An underwater camera head turns left and right by 45° on a printed nylon yoke, and this gear drives the yoke; 80 are needed a year. A servo's acetal pinion, module 1 with 24 teeth and 5 mm wide, runs 30 mm from the pan axis. The gear lies on the yoke's flat top, where a 2.8 mm peg stands 10 mm from the axis and reaches 3.5 mm above the gear's seat. An M3 screw passes down the axis through a ball bearing, whose inner ring is 5.2 mm in diameter and starts 6 mm above that seat. Peak torque is 0.25 N m. It runs in dry air and can't be greased, as a film would reach the dome.

The 30 mm centre distance and the 24-tooth pinion fix 36 teeth, a reduction of 1.5. Acetal runs dry on acetal at so light a load and cuts cleanly, so the blank is turned and its teeth hobbed. A full rim is simpler to hob than the sector that 90° of travel would need.

At 18 mm radius, 0.25 N m puts 14 N on the teeth. Over 5 mm of width that is about 7 MPa at the root.

The screw alone would hold the gear only by friction, so a 3 mm hole fits over the yoke's peg, which takes 0.25/0.010 = 25 N. A 5.2 mm hub rises 1 mm above the teeth. It touches only the bearing's inner ring, and the screw clamps ring, gear and yoke together through a 3.1 mm bore. The teeth are thinned by 0.15 mm so that they never bind; the price is a little play in the pan angle.

The part in CadQuery (millimetres):

```python
"""Pan gear."""

import math
import cadquery as cq

YOKE_TOP = 48
PEG_X = 10
PEG_D = 3
MODULE = 1
GEAR_TEETH = 36
GEAR_W = 5
BACKLASH = 0.15
GEAR_Z = YOKE_TOP + 0.5
GEAR_HUB = 5.2
GEAR_BORE = 3.1
BRIDGE_Z = GEAR_Z + GEAR_W + 1


def sin(degrees):
    return math.sin(math.radians(degrees))


def cos(degrees):
    return math.cos(math.radians(degrees))


def gear_outline(teeth):
    """Involute teeth, 20 degrees, one of them on +x."""
    pitch, root, tip = MODULE * teeth / 2, MODULE * (teeth / 2 - 1.25), MODULE * (teeth / 2 + 1)
    base = pitch * cos(20)

    def half(r):
        roll = lambda radius: math.degrees(math.sqrt(max((radius / base) ** 2 - 1, 0)) - math.acos(min(base / radius, 1)))
        return 90 / teeth - math.degrees(BACKLASH / 2 / pitch) + roll(pitch) - roll(r)

    def point(r, side, tooth):
        angle = 360 * tooth / teeth + side * half(r)
        return (r * cos(angle), r * sin(angle))

    outline = cq.Workplane("XY").moveTo(*point(root, -1, 0))
    for k in range(teeth):
        outline = (
            outline.threePointArc(point(pitch, -1, k), point(tip, -1, k))
            .threePointArc(point(tip, 0, k), point(tip, 1, k))
            .threePointArc(point(pitch, 1, k), point(root, 1, k))
            .threePointArc(point(root, 0, k + 0.5), point(root, -1, k + 1))
        )
    return outline.close()


hub = cq.Workplane("XY").circle(GEAR_HUB / 2).extrude(BRIDGE_Z - GEAR_Z)

gear = (
    gear_outline(GEAR_TEETH)
    .extrude(GEAR_W)
    .union(hub)
    .faces(">Z")
    .workplane(origin=(0, 0, 0))
    .hole(GEAR_BORE)
    .moveTo(PEG_X, 0)
    .hole(PEG_D)
)

result = gear
```
